Design the closure for a squeeze bottle of abrasive slurry in water (pH 8.5 to 10.5, 5 to 35 °C). One thumb opens it with 25 N at most and shuts it again, 300 times, with no loose pieces; it doses about 1 mL a squeeze, wipes clean, and holds 0.2 bar when shut. It screws on a neck with a thread 23.7 mm over the crests, 21.5 mm at the root and 3.175 mm in pitch, lying 1.8 to 11.8 mm below the rim; the shoulder begins 16.4 mm below the rim and falls away at 16°. A foam sealing ring, 24.2 mm across and 1.5 mm thick, has to stay in the closure and is squeezed to 1 mm on the rim by a tightening torque of up to 2 N·m. Above the rim there is 27 mm of room. Yearly need: 200,000.

One PP moulding does it all, because PP stands repeated folding at a thin web. It is moulded open and drawn here shut.

- Hinge: 0.3 mm thick, 6 mm wide, folded to a 0.5 mm radius. Three gussets carry its lug.
- Outlet: a 3 mm orifice in a spout 1.7 mm proud of the deck, where a cloth reaches it. The lid's hollow plug is moulded 0.1 mm larger and appears here squeezed to the orifice. Its bore needs rinsing.
- Catch: a short bead in the lid's rim engages a barbed post by 0.33 mm. Two rear posts keep the lid from sliding off it. Opening (about 21 N) and hinge life are to be tested.
- Thumb flat: bares 1.5 mm of the lid's edge.
- Thread: 0.35 mm of play on the diameter. The 24.05 mm bore grips the foam ring.
- Skirt: ends about 1.5 mm above the shoulder, so the torque loads the seal. 48 ribs give grip.
- Height: 5.6 mm above the rim when shut. The opening lid sweeps up to about 36 mm, 9 mm more than the room there, so the bottle must be taken out from under anything that low before the lid is opened. To open within 27 mm, a lid could reach only 24 mm from its hinge. The hinge has to stay outside the skirt, as the lid is moulded open, so that lid would end about 4 mm behind the cap's front edge, flat on the deck, where a thumb can't get under it. A disc-top cap would open within the room, but slurry stays in its channel and pivots, where no cloth reaches. This need is therefore missed, and the lead engineer has to choose: at least 38 mm of room above the rim, or a bottle that is opened only after it is taken out.

CAD program (build123d, mm):

```python
"""Cap. Shut: the web is folded, the catch holds the lid's bead and the orifice squeezes the plug.

z = 0 is the skirt's lower edge, and the hinge lies toward +y. Screwed tight, the neck's rim is at z = 15.4.
"""

import math
from build123d import *

NECK_T = 23.7
THREAD_PLAY = 0.35  # running clearance on the diameter
SKIRT_D, SKIRT_H, DRAFT = 27.4, 17.6, 0.6
RIBS, RIB_R, RIB_H = 48, 0.7, 0.25
CAP_T = NECK_T + THREAD_PLAY
DECK_T = 1.2
ROOT_R = 0.3
MOUTH = 0.5
SPOUT_D, ORIFICE_D, SPOUT_H, LEAD_IN = 5, 3, 1.7, 0.25
SNAP_D, POST_T, POST_ARC = 26.6, 1.3, 24  # three posts on the open deck fit the lid's rim
FRONT, REAR_POSTS = -90, (45, 135)  # the rear posts hold the lid on the front one, the catch
BARB, RAMP, HOLD = 0.35, 0.6, 0.4  # the catch leads in at 30 degrees and holds at 41
BEAD_ARC = 18  # the lid's bead is shorter than the catch, and strips from the mould
POST_H = 2 * RAMP + HOLD
THUMB_H = 8  # a flat on the skirt bares 1.5 of the lid's front edge
LID_D, LID_H, LID_EDGE_R, LID_TAPER, CROWN = 29.6, 3.4, 1.8, 0.1, 0.8
DIMPLE_R, DIMPLE = 20, 0.3
HINGE_Y, HINGE_W, LUG_W, LUG_H, LUG_R = 18.5, 6, 8.5, 2.3, 0.5
LID_T, LUG_POCKET = 1, (4, 2.2)
GUSSETS, GUSSET_T, GUSSET_H, GUSSET_PITCH = 3, 1.2, 3, 2.4  # under the body's lug
PLUG_BORE = 1.9
PLUG_LEAD = 0.8
PLUG_DRAFT = 0.05
WEB_T, WEB_R = 0.3, 0.5
SEAM = 0.02  # a gap drawn where the shut lid really touches the body
LUG_GAP = WEB_R - WEB_T / 2
HINGE_Z = SKIRT_H + SEAM / 2
UPRIGHT = (Align.CENTER, Align.CENTER, Align.MIN)


def corner(sketch, at):
    return sketch.vertices().sort_by_distance(at)[0]


def hinge_lug(height):
    """A lug from the cap's side to the web, above the hinge axis at z = 0."""
    root = math.sqrt((SKIRT_D / 2) ** 2 - (LUG_W / 2) ** 2)
    with BuildPart() as lug:
        with BuildSketch(Plane.XY.offset(LUG_GAP)):
            with BuildLine():
                sides = Polyline((LUG_W / 2, root), (HINGE_W / 2, HINGE_Y), (-HINGE_W / 2, HINGE_Y), (-LUG_W / 2, root))
                RadiusArc(sides @ 1, sides @ 0, SKIRT_D / 2)
            make_face()
        extrude(amount=height - LUG_GAP)
        with BuildSketch(Plane.YZ), Locations((HINGE_Y - ROOT_R, LUG_GAP + WEB_T)):  # blend into the web
            RectangleRounded(height, height, ROOT_R, align=Align.MIN)
        extrude(amount=LUG_W, both=True, mode=Mode.SUBTRACT)
        fillet(lug.edges().group_by(Axis.Z)[-1].sort_by(Axis.Y)[-1], LUG_R)
    return lug.part


def arc_start(angle, arc):
    """The upright plane on the deck where an arc that is centred on this angle begins."""
    return Plane.XZ.shift_origin((0, 0, SKIRT_H)).rotated((0, 0, angle - arc / 2))


def bead_line(r, foot=0):
    """The bead inside the lid's rim, and the hollow that takes it under the catch's barb, from the deck up."""
    return [(r, foot), (r - BARB, RAMP), (r, RAMP + HOLD)]


def cap_body():
    flare = SKIRT_H * math.tan(math.radians(DRAFT))
    skirt, thread, snap, spout, orifice = SKIRT_D / 2, CAP_T / 2, SNAP_D / 2, SPOUT_D / 2, ORIFICE_D / 2
    spout_root, liner_seat = (spout, 0), (thread, -DECK_T)
    with BuildPart() as body:
        with BuildSketch(Plane.XZ.shift_origin((0, 0, SKIRT_H))) as section:
            Polygon((orifice, -DECK_T), (orifice, SPOUT_H - LEAD_IN), (orifice + LEAD_IN, SPOUT_H),  # orifice
                    (spout - LEAD_IN, SPOUT_H), spout_root,  # spout
                    (skirt + flare, 0), (skirt, -SKIRT_H),  # deck and skirt
                    (thread + MOUTH, -SKIRT_H), (thread, MOUTH - SKIRT_H), liner_seat,  # thread SPI 24-410
                    align=None)
            fillet([corner(section, at) for at in (spout_root, liner_seat)], ROOT_R)
        revolve()
        with PolarLocations(skirt + RIB_H - RIB_R, RIBS):  # grip ribs
            Cone(RIB_R, RIB_R + flare, SKIRT_H, rotation=(0, 0, 180), align=UPRIGHT)
        with BuildSketch(Plane.YZ), Locations((0, SKIRT_H)):  # thumb flat
            Polygon((-snap, 0), (-LID_D / 2, 0), (-skirt - flare - RIB_H, -THUMB_H), align=None)
        extrude(amount=skirt, both=True, mode=Mode.SUBTRACT)
        for angle in (FRONT, *REAR_POSTS):
            face = bead_line(snap) if angle == FRONT else [(snap, 0), (snap, RAMP + HOLD)]
            with BuildSketch(arc_start(angle, POST_ARC)):
                Polygon((snap - POST_T, 0), *face, (snap - BARB, POST_H), (snap - POST_T + LEAD_IN, POST_H), align=None)
            revolve(revolution_arc=POST_ARC)
        with Locations((0, 0, HINGE_Z)):
            add(hinge_lug(LUG_GAP + DECK_T).mirror(Plane.XY))
        for place in GridLocations(GUSSET_PITCH, 0, GUSSETS, 1):
            with BuildSketch(Plane.YZ.offset(place.position.X)), Locations((0, HINGE_Z - LUG_GAP - DECK_T)):
                Polygon((snap, 0), (snap, -GUSSET_H), (skirt + DECK_T, -GUSSET_H), (HINGE_Y - ROOT_R - LUG_R, 0),
                        align=None)
            extrude(amount=GUSSET_T / 2, both=True)
    return body.part


def cap_lid(plug_d):
    """The lid, where it lies when shut."""
    snap, plug = SNAP_D / 2 + SEAM, plug_d / 2
    crown, edge = (0, LID_H), (LID_D / 2 - LID_TAPER, LID_H - CROWN)
    ceiling, cove, plug_root = (0, LID_H - LID_T), (snap, POST_H + LEAD_IN), LID_H - LID_T / 2
    with BuildPart() as lid:
        with BuildSketch(Plane.XZ.shift_origin((0, 0, SKIRT_H + SEAM))) as section:
            with BuildLine():  # dome and rim
                Polyline(cove, (snap, 0), (LID_D / 2, 0), edge)
                TangentArc(crown, edge, tangent=(1, 0))
                TangentArc(ceiling, cove, tangent=(1, 0))
                Line(crown, ceiling)
            make_face()
            fillet(corner(section, edge), LID_EDGE_R)
            fillet(corner(section, cove), LID_EDGE_R - LID_T)
            # hollow plug
            Polygon((PLUG_BORE / 2, 0), (plug - LEAD_IN, 0), (plug, PLUG_LEAD), (plug, plug_root),
                    (PLUG_BORE / 2 - PLUG_DRAFT, plug_root), align=None)
            with Locations((0, LID_H - DIMPLE + DIMPLE_R)):
                Circle(DIMPLE_R, mode=Mode.SUBTRACT)
        revolve()
        with BuildSketch(arc_start(FRONT, BEAD_ARC)):  # bead, at the catch only
            Polygon(*bead_line(snap, SEAM), align=None)
        revolve(revolution_arc=BEAD_ARC)
        with Locations((0, 0, HINGE_Z)):
            add(hinge_lug(LUG_H))
        with BuildSketch(Plane.XY.offset(HINGE_Z)), Locations((0, LID_D / 2 + ROOT_R)):  # the lug is cored out
            RectangleRounded(*LUG_POCKET, LUG_R, align=(Align.CENTER, Align.MIN))
        extrude(amount=LUG_H - LID_T, taper=DRAFT, mode=Mode.SUBTRACT)
    return lid.part


with BuildPart() as cap:
    add(cap_body())
    add(cap_lid(ORIFICE_D - 2 * SEAM))  # plug and spout really share the squeeze
    with BuildSketch(Plane.YZ), Locations((HINGE_Y, HINGE_Z)):
        Circle(WEB_R + WEB_T / 2)
        Circle(LUG_GAP, mode=Mode.SUBTRACT)
        Rectangle(LUG_H, LUG_H, align=(Align.MAX, Align.CENTER), mode=Mode.SUBTRACT)
    extrude(amount=HINGE_W / 2, both=True)

result = cap.part
```
